- White front skin of a robot's neck, between the front column and a screen head.
- Datum: robot centre, y rearward, z from the floor, mm. Head plane: through (0, −245, 1201), facing forward and 35 degrees up; u across, v up the slope, w outward.
- Column below: seam at z 1045, 260 wide at y −218, with a trough floor at y −243 between x ±105. Its inner tongue, 1.65 under the surface, ends at z 1049.75.
- Steel bracket face at w −79, head's feet at w −50. Four M4 screws run from bracket to head at u ±72, v −18 and 28.
- The head's wiring socket, 64 × 14 at (0, −10), reaches in to w −52.5. Its plug, about 61 × 10, is drawn out through the neck.
- A canopy's bosses land at (±84, −101), z 1241.5, screwed from below.
- Load: a 1.3 kg head and a 65 N push on its screen.
- Wiped daily. 1,500 a year.

The screws to the head cross 29 mm of empty space between bracket and head. The shell fills it with four hollow posts, 9.5 mm across at the bracket and wider toward the face. Each screw then clamps head, post and steel solidly, and the skin itself isn't bent by a push on the screen.

ABS with 3 mm walls suits the doubly bent shape: upright, then the 35 degree slope, then a level hook that ends at the canopy's seats. It is pulled from the mould square to the sloping face, so posts and openings need no slide.

Over the last 6 mm above the seam only the outer 1.35 mm of the wall remains, and it covers 3.5 mm of the column's tongue. The parts can slide there with warmth and no gap shows through. The plug's opening is 76 × 44 mm, large enough to pull the harness out for plugging. The canopy's two holes are drilled, and so is an 8 mm vent where the sprue was.

The part in FreeCAD (millimetres):

```python
"""Neck shell."""

import math

import FreeCAD as App
import Part
from FreeCAD import Vector

SIDES = (1, -1)
FRONT, REAR = -1, 1
WALL = 3
INSIDE_R = WALL / 2
SEAM = 0.3
M4_CLEAR = 4.5
HALF_WIDTH, SIDE_CROWN = 245, 2000
PLAN_END = {FRONT: (264, 800, 100), REAR: (282, 480, 115)}  # reach, crown, corner
BELT_INSET = 11
EDGE_Y = 218
FLANK_ANGLE = {FRONT: 20, REAR: 31}
NECK_Z = 1045
NECK_GAP, NECK_LAP = 2.5, 6  # column and neck slide on a lap, for shrinkage, warmth and the weldment's scatter
SKIRT = (WALL - SEAM) / 2
UPRIGHT = {FRONT: (130, 115), REAR: (92, 135)}  # half width and flare radius of the robot's front and rear columns
CHANNEL_Y = -243
CHANNEL_HALF = 105
LEAN, NECK_RISE, NECK_R, NECK_SLOPE, HOOK_R, HOOK_LENGTH = 35, 35, 90, 75, 55, 25
HEAD_Y = -245
HEAD_Z = 1201
HEAD_MOUNTS = [(s * 72, v) for s in SIDES for v in (-18, 28)]
HEAD_CABLE_WAY = (76, 44, 8, 0, -14)
ARCH_SCREWS = {FRONT: (84, -101), REAR: (28, 244)}
TUBE_Y = 214


def tan(degrees):
    return math.tan(math.radians(degrees))


def contour(points):
    """A closed outline through (u, v) or (u, v, corner radius)."""
    spots = [Vector(p[0], p[1], 0) for p in points]
    corners = []
    for k, p in enumerate(spots):
        a, b = (p - spots[k - 1]).normalize(), (spots[(k + 1) % len(spots)] - p).normalize()
        turn = math.atan2(a.cross(b).z, a.dot(b))
        r = points[k][2] if len(points[k]) > 2 else 0
        leg = r * math.tan(abs(turn) / 2)
        mid = p + (b - a).normalize() * (r / math.cos(turn / 2) - r) if r else None
        corners.append((p - a * leg, mid, p + b * leg))
    edges = []
    for (start, mid, end), after in zip(corners, corners[1:] + corners[:1]):
        if mid is not None:
            edges.append(Part.Arc(start, mid, end).toShape())
        if (after[0] - end).Length > 1e-6:
            edges.append(Part.LineSegment(end, after[0]).toShape())
    return Part.Wire(edges)


def mirrored(half):
    """The whole of an outline that is given for u > 0."""
    return [*half, *[(-p[0], *p[1:]) for p in reversed(half)]]


def oblong(w, h, r=0, u=0, v=0):
    return [(u + a * w / 2, v + b * h / 2, r)[: 3 if r else 2] for a, b in ((1, -1), (1, 1), (-1, 1), (-1, -1))]


def prism(points, start, end):
    return Part.Face(contour(points)).translated(Vector(0, 0, start)).extrude(Vector(0, 0, end - start))


def peg(at, way, d, length, draft=0):
    """A cylinder from a point along a direction; with draft it narrows as it goes."""
    if draft:
        return Part.makeCone(d / 2, d / 2 - length * tan(draft), length, at, way)
    return Part.makeCylinder(d / 2, length, at, way)


def fused(*shapes):
    return shapes[0].fuse(list(shapes[1:])).removeSplitter()


def corner_centre(end):
    reach, crown, r = PLAN_END[end]
    a, b = Vector(HALF_WIDTH - SIDE_CROWN, 0, 0), Vector(0, end * (reach - crown), 0)
    span, way = (b - a).Length, (b - a).normalize()
    along = ((SIDE_CROWN - r) ** 2 - (crown - r) ** 2 + span**2) / (2 * span)
    return a + way * along + Vector(-way.y, way.x, 0) * (end * math.sqrt((SIDE_CROWN - r) ** 2 - along**2))


def on_end(end, x, inset):
    """A point on the front or rear of the robot base's outline from above."""
    reach, crown, r = PLAN_END[end]
    centre, r = corner_centre(end), r - inset
    if abs(x) > centre.x * (crown - inset) / (crown - r - inset):
        return Vector(x, centre.y + end * math.sqrt(r**2 - (abs(x) - centre.x) ** 2), 0)
    return Vector(x, end * (reach - crown + math.sqrt((crown - inset) ** 2 - x**2)), 0)


UP, DOWN = Vector(0, 0, 1), Vector(0, 0, -1)
FACING = Vector(0, -math.cos(math.radians(LEAN)), math.sin(math.radians(LEAN)))
UPHILL = Vector(0, FACING.z, -FACING.y)
HEAD = App.Placement(Vector(0, HEAD_Y, HEAD_Z), App.Rotation(Vector(1, 0, 0), 90 - LEAN))
NECK_PIVOT = Vector(0, NECK_R - EDGE_Y, NECK_Z + NECK_RISE)
SLOPE_FOOT = NECK_PIVOT + FACING * NECK_R
HOOK_PIVOT = SLOPE_FOOT + UPHILL * NECK_SLOPE - FACING * HOOK_R
HOOK_TIP = HOOK_PIVOT + Vector(0, HOOK_LENGTH, HOOK_R)
SLOPE_W = HEAD.inverse().multVec(SLOPE_FOOT).z  # the neck's edge, behind the face
NECK_FLOOR_W = SLOPE_W - EDGE_Y - CHANNEL_Y
HEAD_BRACKET_W = SLOPE_W - (EDGE_Y - TUBE_Y)


def along_neck(section, below=-NECK_GAP / 2, beyond=0):
    """A level section at the neck's foot, carried up round both bends."""
    face = Part.Face(section).translated(Vector(0, 0, NECK_PIVOT.z))
    axis = Vector(-1, 0, 0)
    sloping = face.rotated(NECK_PIVOT, axis, LEAN)
    upper = sloping.translated(UPHILL * NECK_SLOPE)
    return fused(
        face.extrude(DOWN * (NECK_RISE + below)),
        face.revolve(NECK_PIVOT, axis, LEAN),
        sloping.extrude(UPHILL * NECK_SLOPE),
        upper.revolve(HOOK_PIVOT, axis, 90 - LEAN),
        upper.rotated(HOOK_PIVOT, axis, 90 - LEAN).extrude(Vector(0, HOOK_LENGTH + beyond, 0)),
    )


def neck_section(wall=0):
    half, lean = UPRIGHT[FRONT][0] - wall / math.cos(math.radians(FLANK_ANGLE[FRONT])), tan(FLANK_ANGLE[FRONT])
    crest = on_end(FRONT, CHANNEL_HALF + 8, BELT_INSET + wall).y
    rib, back = CHANNEL_HALF + wall, -EDGE_Y + bool(wall)
    ridge, valley = [INSIDE_R] * (wall == WALL), [INSIDE_R] * (wall == 0)
    return contour(mirrored([
        (half + bool(wall) * lean, back),
        (half + (crest + 1 + EDGE_Y) * lean, crest + 1, *ridge),
        (rib + 1.4, crest - 1.2, *ridge),
        (rib, CHANNEL_Y + wall, *valley),
    ]))


def neck_lap(section, way):
    """A level section, carried up or down from the neck's foot for the length of the lap."""
    return Part.Face(section).translated(Vector(0, 0, NECK_Z + NECK_GAP / 2)).extrude(way * NECK_LAP)


def on_head(u, v, w):
    return HEAD.multVec(Vector(u, v, w))


def neck_shell_blank():
    part = along_neck(neck_section())
    part = part.cut(along_neck(neck_section(WALL), 1, 1))
    part = part.cut(neck_lap(neck_section(SKIRT), UP))
    for u, v in HEAD_MOUNTS:
        part = part.fuse(peg(on_head(u, v, HEAD_BRACKET_W), FACING, 9.5, NECK_FLOOR_W - HEAD_BRACKET_W - 1, -0.5))
        part = part.cut(peg(on_head(u, v, NECK_FLOOR_W + 1), -FACING, M4_CLEAR, NECK_FLOOR_W - HEAD_BRACKET_W + 2, -0.5))
    cable_way = prism(oblong(*HEAD_CABLE_WAY), NECK_FLOOR_W - WALL - 1, NECK_FLOOR_W + 1)
    return part.cut(cable_way.transformed(HEAD.toMatrix())).removeSplitter()


HOOK_TOP = HOOK_TIP.z - EDGE_Y - CHANNEL_Y
NECK_VENT = on_head(0, 25, NECK_FLOOR_W)


def neck_holes():
    return [(Vector(s * ARCH_SCREWS[FRONT][0], ARCH_SCREWS[FRONT][1], HOOK_TOP + 1), DOWN, M4_CLEAR, 6) for s in SIDES] + [(NECK_VENT + FACING * 3, -FACING, 8, 10)]


blank = neck_shell_blank()
holes = neck_holes()

result = blank.cut([peg(*hole) for hole in holes]).removeSplitter()
Part.show(result)
```
